Eight M3 cap screws clamp the arms of a small quadcopter from underneath. Their heads, 5.5 mm across and 3 mm high, would bear straight on a 2.5 mm laminate plate with 3.2 mm holes, and would catch on the ground when the craft slides in to land. Design the piece that goes between head and plate to spread the load and guard the head. The plate's underside is 5.5 mm above a flat floor. Thrust adds up to 68 N to a bolt's tightening force. It works outdoors on grass and grit, and 16,000 are used a year.

The piece is round and small, so it is turned complete from 6061-T6 bar and anodised against wet grass and wear.

Its face is 9 mm across with a 3.2 mm hole, which gives 56 mm² on the laminate against 16 mm² under a bare head. The 68 N then adds only 1.2 MPa. The outside slopes from 9 to 6.4 mm over its 3 mm height, so that it slides over stones and stalks. A 0.4 mm cylindrical rim avoids a feather edge at the plate.

The head sits in a 5.7 mm counterbore, with 0.1 mm all round, on a floor 0.5 mm thick. That hides 2.5 mm of the head. The last 0.5 mm stands proud and can still scrape; the ground clearance is 2 mm under the head. A knurled M3 head may measure up to 5.68 mm, so the counterbore must be held between 5.7 and 5.8 mm after anodising.

The part in FreeCAD (millimetres):

```python
"""Cone washer, drawn upside down: z = 0 is the face on the plate's underside, and z runs toward the ground."""

import FreeCAD as App
import Part
from FreeCAD import Vector

M3_CLEAR = 3.2
CONE_D, CONE_TIP_D, CONE_H, CONE_BORE, CONE_FLOOR, CONE_RIM = 9, 6.4, 3, 5.7, 0.5, 0.4


def section(points):
    """Half the section of a round piece, as (radius, z), to revolve about z."""
    corners = [Vector(r, 0, z) for r, z in points]
    return Part.Face(Part.makePolygon(corners + corners[:1]))


cone = section([(M3_CLEAR / 2, 0), (CONE_D / 2, 0), (CONE_D / 2, CONE_RIM), (CONE_TIP_D / 2, CONE_H), (CONE_BORE / 2, CONE_H), (CONE_BORE / 2, CONE_FLOOR), (M3_CLEAR / 2, CONE_FLOOR)]).revolve(Vector(0, 0, 0), Vector(0, 0, 1), 360)

result = cone
Part.show(result)
```
